- One half of a joint between a drone's leg and the cross bar that ties its two legs and carries a radar.
- Datum: where the axes of leg and bar cross; both lie in the joint's parting plane.
- Leg: aluminium tube, 25 mm outside, runs straight through.
- Bar: aluminium tube, 20 mm outside, leaves the leg 8.7° off square; its end is 16 mm from the leg's axis.
- Both tubes have 4.5 mm cross holes, square to the parting plane: the leg's at the datum, the bar's 34 mm along the bar.
- A mirrored half closes the joint.
- Load: half of a radar bar of about 0.7 kg, with landing shocks; the legs also try to spread.
- Mud, sun, fertiliser.
- 40,000 a year.

The two tubes meet 8.7° off square, so no stock fitting suits. Welding thin aged tube would soften it. I mould a shell in glass-filled nylon that holds both tubes: it doesn't corrode against aluminium, and the odd angle costs nothing once it is in the mould.

The shell has a 3 mm wall, thinning to 2 mm at its ends, and covers about 60 mm of the leg and 32 mm of the bar, so that spreading legs load a length of tube and not one edge. The wall is 1.5 mm thicker where the bar's sleeve meets the leg's, since the joint bends most there.

Each half stops 0.3 mm short of the parting plane. The 0.6 mm gap lets the bolts pull the shell tight on tubes of varying size. One M4 bolt passes through each tube, so neither can slide or turn. On a plain round shell the bolts' heads and nuts would touch only the crest, with up to 0.6 mm of air under the edges of a 7.6 mm head, and would sink into the nylon and slacken. So each half has a flat pad 10 mm across round each bolt hole, level with the crest to 0.02 mm: 15.5 mm from the parting plane on the leg, 13 mm on the bar. Both half-round bores open toward the parting plane, and the half draws without slides.

CAD program (OpenSCAD, mm):

```openscad
// Right bar clamp.

$fn = 96;

CLEAR = 4.5;  // M4
REAR_Z = 668;  // arm centre line: the rear arms fold over the front ones
DRAFT = 1.2;
YOKE_HALF = 40;
SOCKET = [195, 248];
SOCKET_FLANGE = 4;
SKID_D = 25;
SKID_BEND = 75;
SKID_SPLAY = 8.5;
FOOT_X = 280;
FOOT_D = 30;
ARCH_RAMP = 33;
SKID_END = [226, 23, 184, REAR_Z];  // rear: foot's y, shin's lean, knee's height, yoke's level
LEG_DROP = 62;
BAR_D = 20;
TEE_WALL = 3;
TEE_BOLT = 34;
// a flat seat for each bolt's head or nut, just clear of the round shell's crest
TEE_PAD = 10;
TEE_PAD_RISE = 0.02;

function polar(r, angle, at = [0, 0]) = at + r * [cos(angle), sin(angle)];

function lean(height, draft = DRAFT) = abs(height) * tan(draft);

// Ends of the rear thigh's centre line, at the knee and below the socket.
function thigh_points() =
    let (
        foot = SKID_END[0], shin = SKID_END[1], knee = SKID_END[2], level = SKID_END[3],
        bend = polar(SKID_BEND / cos((90 + ARCH_RAMP - shin) / 2),
                     -(90 + ARCH_RAMP + shin) / 2, [foot, SKID_BEND]),
        u = bend[0] + lean(knee - bend[1], shin)
    )
    [
        [FOOT_X - knee * sin(SKID_SPLAY), -u, FOOT_D / 2 + knee * cos(SKID_SPLAY)],
        [SOCKET[0], -SOCKET[1], level - YOKE_HALF - SOCKET_FLANGE - LEG_DROP]
    ];

THIGH = thigh_points()[1] - thigh_points()[0];
TEE_ANGLE = acos(THIGH[0] / norm(THIGH)) - 90;
TEE_SCREWS = [[0, 0], polar(TEE_BOLT, TEE_ANGLE)];

leg = SKID_D / 2 + TEE_WALL;
bar = BAR_D / 2 + TEE_WALL;

module along_leg() {
    rotate([-90, 0, 0]) children();
}

module along_bar() {
    rotate([0, 90, TEE_ANGLE]) children();
}

module tee_bores() {
    along_leg() cylinder(h = 80, d = SKID_D, center = true);
    along_bar() cylinder(h = 60, d = BAR_D);
}

module tee_shell() {
    along_leg() rotate_extrude()
        polygon([[0, -30.5], [leg - 1, -30], [leg, -20], [leg, 20], [leg - 1, 30], [0, 30.5]]);
    along_bar() rotate_extrude()
        polygon([[0, 0], [bar + 1.5, 0], [bar + 1.5, 18], [bar, 28], [bar, 42], [bar - 1, 48], [0, 48.5]]);
}

module tee_pad(crest) {
    h = crest + TEE_PAD_RISE;
    cylinder(h = h, r1 = TEE_PAD / 2 + lean(h), r2 = TEE_PAD / 2);
}

module right_bar_clamp() {
    difference() {
        union() {
            tee_shell();
            translate(TEE_SCREWS[0]) tee_pad(leg);
            translate(TEE_SCREWS[1]) tee_pad(bar);
        }
        tee_bores();
        // everything below the split
        translate([-100, -100, -100 + 0.3]) cube([200, 200, 100]);
        for (p = TEE_SCREWS)
            translate(p) cylinder(h = 20, d = CLEAR);
    }
}

right_bar_clamp();
```
